A gantry stands on two square steel columns, each welded to a flat foot plate. A stiffener is wanted in the corner between column and plate, in the middle of each of the four sides.

- Column: 200 x 200 mm tube, wall 8 mm, square to the plate.
- The plate projects 40 mm beyond the column on two sides and 75 mm on the other two. One shape must suit all four.
- Anchor nuts stand 100 mm either side of the column's centre lines or further; levelling screws come as near as 50 mm to the middle of the sides with the 75 mm projection.
- On one side, another plate begins 570 mm above the foot plate.
- When the carriage overruns onto its buffer, the tube face and its stiffener together carry about 70 kN, up or down.
- Indoors, on a factory floor. 96 a year.

The narrow sides decide the width. The foot plate projects only 40 mm there, so a 36 mm width leaves 4 mm for the weld round its toe, and the same piece fits the 75 mm sides.

It is 10 mm S235 plate, laser-cut and welded, then painted with the column. The tube wall offers 200 x 8 = 1,600 mm² and the gusset's base, beyond its 12 mm corner cut, (36 - 12) x 10 = 240 mm². Over both, 70 kN gives about 38 MPa.

The height is 360 mm, ten times the width, so the gusset runs out gradually up the tube and stays well below the plate at 570 mm. Both tips end in a blunt 10 mm toe, because a sharp point would burn away in welding. At 10 mm thick, it also leaves the levelling screws free for a spanner.

The inner corner is cut off by 12 mm at 45 degrees. The weld between column and foot plate fills that corner with a fillet of about 8 mm, which would hold a square-cornered gusset some 4 mm off both. The cut clears the fillet by nearly 3 mm, so the gusset seats on tube and plate.

The model, in OpenSCAD:

```openscad
// Foot gusset.

$fn = 96;

w = 36;
h = 360;
t = 10;
gusset_toe = 10;
gusset_cut = 12;  // clears the weld between column and foot plate

rotate([90, 0, 0])
    linear_extrude(height = t, center = true)
        polygon([
            [gusset_cut, 0],
            [w, 0],
            [w, gusset_toe],
            [gusset_toe, h],
            [0, h],
            [0, gusset_cut]
        ]);
```
